A light beam checks the wafers in a vacuum chamber through two small quartz windows. A threaded steel ring holds each pane in its hole. This part lies between pane and ring, so that turning metal never touches the quartz.

- Depths count from the chamber's outer face: the pane, 18.6 mm across, has its outer face at 6 mm.
- The hole has an M20 × 1 thread there, 19 mm across its crests.
- The steel ring is 5 mm long with a bore of 10 mm. It must not stand out of the chamber's face.
- The 10 mm sight hole stays open; 0.2 mm of shade at its edge is allowed.
- It carries only the steel ring's pressure. Vacuum draws the pane away from it.
- Room air, up to 70 °C.
- 200 a year.

The steel ring turns as it tightens, so the quartz needs something softer under it that spreads the pressure evenly. I take PET film: it is flat, even in thickness and stands 70 °C under this light load. At 200 a year the ring is cut by laser, which needs no die.

The outside is 18.6 mm, like the pane's. That drops through the 19 mm thread crests with 0.2 mm to spare on each side, so even pushed right over, the cushion shades the sight hole by no more than the 0.2 mm allowed. The bore is 10 mm, the same as the steel ring's, so the ring's whole inner edge is backed by film.

Between pane and chamber face there are 6 mm, and the steel ring takes 5. A thickness of 0.5 mm leaves the ring 0.5 mm below the face.

CAD program (FreeCAD, mm):

```python
"""Window cushion."""

import FreeCAD as App
import Part
from FreeCAD import Vector

WINDOW_D = 18.6
WINDOW_BORE = 10
CUSHION_T = 0.5


def sleeve(d, bore, length):
    outside = Part.makeCylinder(d / 2, length)
    return outside.cut(Part.makeCylinder(bore / 2, length))


def make_window_cushion():
    """Keeps the retainer's metal off the quartz.

    z = 0 is the pane's outer face, 6 mm below the chamber's face; +z points outward.
    """
    return sleeve(WINDOW_D, WINDOW_BORE, CUSHION_T)


result = make_window_cushion()
Part.show(result)
```
